- Job: joins the spring leaves of a prosthetic foot to the leg's pylon, and lets the fitter tilt the pylon.
- Datum: centre of the upper dome, on the pylon's axis; forward and up are positive.
- Pylon side: dome of 25 mm radius with a flat 22 mm up. On it stands a four-sided pyramid, 11 mm high, 16.4 mm across its top, with faces at 15 degrees, narrower at its foot.
- The pylon's rim is 37 mm across and 19.2 mm up. It slides on the dome by 7 degrees every way. Four M8 set screws in the pylon bear on the pyramid's faces and draw the rim down on the dome.
- Leaf side: a stack 46 mm wide lies against a face that slopes down and forward at 45 degrees. Its two M8 bolts are 25 mm apart down the slope, the upper one at 17 mm back and 2.2 mm up. They reach 12.6 mm past the stack.
- Load: 125 N m at each toe-off, 420 N m once.
- Sweat, rain and rinsing. 200 a year.

The pyramid's neck governs. With a 4 mm root radius it is 12.9 mm across, and would see about 390 MPa if it took all of the 125 N m. 7075 yields at 500 MPa, so I make pyramid and body in one piece of it, with no joint under the neck. But the load comes at every step, and 0 to 390 MPa is a swing of 195 each way, where 7075-T6 bears only about 160 even about zero. So the neck lasts only while the set screws are tight and the dome shares the load: its root then peaks at 290 MPa, preload and notch counted, and swings 105 each way. About that mean of 185 the bare alloy bears some 108, which leaves almost no margin, and anodising takes a tenth of that or more: at 97 or less the neck falls short. So its root must be shot-peened before it is anodised, to win back the loss, and a cyclic test of the finished piece must show that it lasts. At 420 N m the neck would yield even with the dome sharing the load; whether it holds needs a test.

The body is turned on an axis 2 mm behind the pylon's, which leaves more metal behind the upper bolt. Dome and skirt are turned on the pylon's axis. The skirt falls away at 22 degrees and stays over 1 mm below the pylon's rim at full tilt. Pyramid and sloping face are milled.

The bolt holes are tapped 14.6 mm deep for the 12.6 mm of bolt. A pocket 26 x 11 mm and 24 mm deep between them saves weight. The neck is shot-peened, with the dome and the pyramid's faces masked. The whole piece is then anodised, about 10 µm thick, since bare 7075 would pit in sweat, and worst at the neck. The body is painted, with the working faces masked.

CAD program (CadQuery, mm):

```python
"""Foot adapter. z is measured from the floor under the foot, so the dome's centre lies at z = 91.3; +y is forward."""

import math
import cadquery as cq

CLAMP_SLOPE = 45
CLAMP_TOP = (-17, 93.5)  # y, z of the upper bolt on the adapter's face
BOLT_PITCH = 25
BOLT_D = 8
BOLT_TAP = 14.6
BOLT_DRILL = 16.6
M8_CORE = 6.8
ADAPTER_Y, ADAPTER_RIM_R, ADAPTER_WAIST_R = -2, 22, 19.3  # the body stands behind the pylon's axis
ADAPTER_RIM_Z, ADAPTER_WAIST_Z, ADAPTER_FOOT_Z = 104, 90, 59
SKIRT_R, SKIRT_SLOPE = 19.5, 22
HOLLOW_L, HOLLOW_W, HOLLOW_DEPTH = 26, 11, 24  # lightening pocket between the bolts
DOME_R, DOME_FLAT = 25, 22  # radius; height of its flat top over the centre
PYRAMID_H, PYRAMID_W, PYRAMID_D = 11, 16.4, 20  # height, across flats at the top, across corners
PYRAMID_ANGLE, PYRAMID_ROOT = 15, 4  # of its faces; the radius at their foot, which leaves a neck of 12.9
EDGE = 0.5
PYLON_Z = 110.5
SEAT_RISE = 19.2  # from the dome's centre to the receiver's rim
PYRAMID_FOOT = PYRAMID_W / 2 - (PYRAMID_H - PYRAMID_ROOT) * math.tan(math.radians(PYRAMID_ANGLE)) + PYRAMID_ROOT / math.cos(math.radians(PYRAMID_ANGLE))
LOWER_CENTRE = PYLON_Z - SEAT_RISE


def sin(degrees):
    return math.sin(math.radians(degrees))


def cos(degrees):
    return math.cos(math.radians(degrees))


def tan(degrees):
    return math.tan(math.radians(degrees))


CLAMP = cq.Plane(origin=(0, *CLAMP_TOP), xDir=(1, 0, 0), normal=(0, -cos(CLAMP_SLOPE), -sin(CLAMP_SLOPE)))
BOLTS = [(0, 0), (0, -BOLT_PITCH)]


def on_dome(radius):
    """Height of the dome over its centre."""
    return math.sqrt(DOME_R ** 2 - radius ** 2)


DOME_FLAT_R = on_dome(DOME_FLAT)


def on_neck(radius, side):
    """Height over the pyramid's base of the turned cove that rounds its neck's corners: below (-1) or above (1) the narrowest place."""
    return PYRAMID_ROOT + side * math.sqrt(PYRAMID_ROOT ** 2 - (DOME_FLAT_R - radius) ** 2)


def pyramid(base, sense, foot):
    """The modular pyramid, standing on the level base, where its radius is foot, and pointing up (1) or down (-1)."""
    r, top = PYRAMID_D / 2, base + sense * PYRAMID_H
    cove = [(foot, base + sense * on_neck(foot, -1)), (DOME_FLAT_R - PYRAMID_ROOT, base + sense * PYRAMID_ROOT), (r, base + sense * on_neck(r, 1))]
    tangent = (PYRAMID_FOOT - PYRAMID_ROOT * cos(PYRAMID_ANGLE), base + sense * PYRAMID_ROOT * (1 + sin(PYRAMID_ANGLE)))
    head = (
        cq.Workplane("XZ")
        .moveTo(*cove[0])
        .threePointArc(cove[1], cove[2])
        .lineTo(r, top - sense * EDGE)
        .lineTo(r - EDGE, top)
        .lineTo(0, top)
        .lineTo(0, base - sense * EDGE)
        .lineTo(foot, base - sense * EDGE)
        .close()
        .revolve(360, (0, 0, 0), (0, 1, 0))
    )
    side = (
        cq.Workplane("XZ")
        .moveTo(PYRAMID_FOOT, base)
        .lineTo(PYRAMID_D, base)
        .lineTo(PYRAMID_D, top)
        .lineTo(PYRAMID_W / 2, top)
        .lineTo(*tangent)
        .threePointArc((PYRAMID_FOOT - PYRAMID_ROOT, base + sense * PYRAMID_ROOT), (PYRAMID_FOOT, base))
        .close()
        .extrude(PYRAMID_D, both=True)
    )
    for angle in (0, 90, 180, 270):
        head = head.cut(side.rotate((0, 0, 0), (0, 0, 1), angle))
    return head


WAIST_RADII = [((z - ADAPTER_WAIST_Z) ** 2 + (ADAPTER_RIM_R - ADAPTER_WAIST_R) ** 2) / (2 * (ADAPTER_RIM_R - ADAPTER_WAIST_R)) for z in (ADAPTER_RIM_Z, ADAPTER_FOOT_Z)]


def on_waist(z, radius):
    """Point at height z on the waist's arc of the given radius."""
    return (ADAPTER_WAIST_R + radius - math.sqrt(radius ** 2 - (z - ADAPTER_WAIST_Z) ** 2), z)


top, skirt = LOWER_CENTRE + DOME_FLAT, LOWER_CENTRE + on_dome(SKIRT_R)
body = (
    cq.Workplane("XZ", origin=(0, ADAPTER_Y, 0))
    .moveTo(ADAPTER_RIM_R, ADAPTER_FOOT_Z)
    .lineTo(0, ADAPTER_FOOT_Z)
    .lineTo(0, top)
    .lineTo(ADAPTER_RIM_R, top)
    .lineTo(ADAPTER_RIM_R, ADAPTER_RIM_Z)
    .threePointArc(on_waist((ADAPTER_RIM_Z + ADAPTER_WAIST_Z) / 2, WAIST_RADII[0]), (ADAPTER_WAIST_R, ADAPTER_WAIST_Z))
    .threePointArc(on_waist((ADAPTER_WAIST_Z + ADAPTER_FOOT_Z) / 2, WAIST_RADII[1]), (ADAPTER_RIM_R, ADAPTER_FOOT_Z))
    .close()
    .revolve(360, (0, 0, 0), (0, 1, 0))
)

# dome and skirt
dome_mid_r = (DOME_FLAT_R + SKIRT_R) / 2
dome = (
    cq.Workplane("XZ")
    .moveTo(DOME_FLAT_R, top)
    .threePointArc((dome_mid_r, LOWER_CENTRE + on_dome(dome_mid_r)), (SKIRT_R, skirt))
    .lineTo(SKIRT_R + 10, skirt - 10 * tan(SKIRT_SLOPE))
    .lineTo(SKIRT_R + 10, top + 1)
    .lineTo(DOME_FLAT_R, top + 1)
    .close()
    .revolve(360, (0, 0, 0), (0, 1, 0))
)

adapter = (
    body.cut(dome)
    .union(pyramid(top, 1, DOME_FLAT_R))
    .cut(cq.Workplane(CLAMP).rect(200, 200).extrude(100))
    .cut(cq.Workplane(CLAMP).pushPoints(BOLTS).circle(BOLT_D / 2).extrude(-BOLT_TAP))
    .cut(cq.Workplane(CLAMP).pushPoints(BOLTS).circle(M8_CORE / 2).extrude(-BOLT_DRILL))
    .cut(cq.Workplane(CLAMP).center(0, -BOLT_PITCH / 2).slot2D(HOLLOW_L, HOLLOW_W).extrude(-HOLLOW_DEPTH))
)

result = adapter
```
